In a plate-moving stage this part joins two guide blocks to a carrier that travels higher up.

Datum: midway between the blocks, on their tops; x to the right, y along the rail, z up.
- Block threads: M3 at x = ±10, y = ±22.5 and ±37.5.
- The carrier's underside lies at z = 24. M4 screws at x = 24.5, y = 0 and ±36; 3 mm dowels at y = ±18.
- A fixed shroud covers x = -42 to 15 from z = 7 up; its left skirt begins at x = -40.5.
- Belt, 6 mm wide: its back runs at z = 0, x = -27.25, and pulls 55 N. Its clamp hangs from M3 screws at x = -34.75, y = 3 and 17.
- End buffers on the axis x = 24, z = 8.
- A sensor below (25, 0) needs a 4 x 2 mm magnet.
- Load: 100 N down at x = -87.
- 100 a year.

The shroud leaves 7 mm above the blocks, so the slide is a 6 mm plate with its M3 heads sunk in counterbores. Beyond the shroud's right edge a riser, 10 mm thick and 96 mm long, climbs to the carrier at z = 24. Its top takes the threads and dowels, and its ends meet the buffers.

A wing on the left reaches x = -39, 1.5 mm short of the skirt. The belt's clamp is screwed up against its underside.

The load bends the plate most at the right row of block screws: 100 N x 97 mm = 9.7 N m. Counting only the 72 mm between the four counterbores, 9,700 / 432 mm³ = 22 MPa, which is low for 6061-T6. The part is milled in one piece, so no joint lies between blocks and carrier, then tumbled and anodised. The magnet sits in a blind seat underneath.

The model, in CadQuery:

```python
"""Y slide. It joins the Y blocks; a wing takes the belt, and a riser at the right carries the carrier over the shroud."""

from math import radians, tan
import cadquery as cq


def about(middle, pitch, count=2):
    return [middle + pitch * (k - (count - 1) / 2) for k in range(count)]


MAGNET_D, MAGNET_H = 4, 2  # for the home sensors
GLUE = 0.1
PRESS = 0.02
LEAD_IN = 0.4
MGN12 = dict(holes=(20, 15))
IDLER_LONG = 8.5
BRACKET_T = 4
JAW = (24, 14, 4)
JAW_SCREW = 7.5
SADDLE_X = (-19, 30)
Y_BLOCK_PITCH = 60
SLIDE_T, SLIDE_X, SLIDE_LONG, RISER_T, WING_X, WING_Y = 6, (-17, 30), 96, 10, -39, 10
BELT_X = SADDLE_X[0] - BRACKET_T - IDLER_LONG / 2
Y_MAGNET = (25, 0, 0)
CARRIER_FIX_X = 24.5
RISER_H = 24

# M3 screws for the blocks: clearance, counterbore and what the head clamps
BLOCK_CLEARANCE, BLOCK_COUNTERBORE, BLOCK_GRIP = 3.4, 6, 3
JAW_THREAD = 3
# M4x20 screws and 3x10 dowels for the carrier
CARRIER_THREAD, CARRIER_PITCH = 4, 0.7
CARRIER_THREAD_DEPTH = 20 - 11.5 + 2 * CARRIER_PITCH
PIN_D, PIN_DEPTH = 3 - PRESS, 10 - 5 + 1


def point(d):
    """The height of the drill's point."""
    return d / 2 / tan(radians(70))


def turned(points):
    """A cutter from its half profile of (radius, z) points."""
    return cq.Workplane("XZ").polyline(points).close().revolve(360, (0, 0, 0), (0, 1, 0))


ys = about(0, SLIDE_LONG)
wing_ys = about(WING_Y, JAW[0] + 4)

# plate with the belt wing
slide = (
    cq.Workplane("XY")
    .polyline([
        (SLIDE_X[0], ys[0]),
        (SLIDE_X[1], ys[0]),
        (SLIDE_X[1], ys[1]),
        (SLIDE_X[0], ys[1]),
        (SLIDE_X[0], wing_ys[1]),
        (WING_X, wing_ys[1]),
        (WING_X, wing_ys[0]),
        (SLIDE_X[0], wing_ys[0]),
    ])
    .close()
    .extrude(SLIDE_T)
    .edges("|Z")
    .filter(lambda e: abs(e.Center().x - SLIDE_X[0]) < 0.01)
    .fillet(6.5)
)

# screws to the Y blocks
block_points = [
    (x, y)
    for x in about(0, MGN12["holes"][0])
    for middle in about(0, Y_BLOCK_PITCH)
    for y in about(middle, MGN12["holes"][1])
]
slide = (
    slide.copyWorkplane(cq.Workplane("XY", origin=(0, 0, SLIDE_T)))
    .pushPoints(block_points)
    .cboreHole(BLOCK_CLEARANCE, BLOCK_COUNTERBORE, SLIDE_T - BLOCK_GRIP)
)

# threads for the belt jaw
slide = slide.cut(
    cq.Workplane("XY")
    .pushPoints([(BELT_X - JAW_SCREW, y) for y in about(WING_Y, 14)])
    .circle(JAW_THREAD / 2)
    .extrude(SLIDE_T)
)

# riser
slide = slide.union(
    cq.Workplane("XY")
    .box(RISER_T, SLIDE_LONG, RISER_H, centered=(False, True, False))
    .translate((SLIDE_X[1] - RISER_T, 0, 0))
)

# threads for the carrier
core = CARRIER_THREAD - CARRIER_PITCH
core_depth = CARRIER_THREAD_DEPTH + 2 * CARRIER_PITCH
thread = turned([
    (0, 0),
    (CARRIER_THREAD / 2, 0),
    (CARRIER_THREAD / 2, -CARRIER_THREAD_DEPTH),
    (core / 2, -CARRIER_THREAD_DEPTH),
    (core / 2, -core_depth),
    (0, -core_depth - point(core)),
])
for y in about(0, 36, 3):
    slide = slide.cut(thread.translate((CARRIER_FIX_X, y, RISER_H)))

# reamed holes in which dowels are pressed
reamed = turned([
    (0, 0),
    (PIN_D / 2 + LEAD_IN, 0),
    (PIN_D / 2, -LEAD_IN),
    (PIN_D / 2, -PIN_DEPTH),
    (0, -PIN_DEPTH - point(PIN_D)),
])
for y in about(0, 36):
    slide = slide.cut(reamed.translate((CARRIER_FIX_X, y, RISER_H)))

# magnet seat, from below
seat_d = MAGNET_D + GLUE
seat = turned([(0, 0), (seat_d / 2, 0), (seat_d / 2, MAGNET_H), (0, MAGNET_H + point(seat_d))])
slide = slide.cut(seat.translate(Y_MAGNET))

result = slide
```
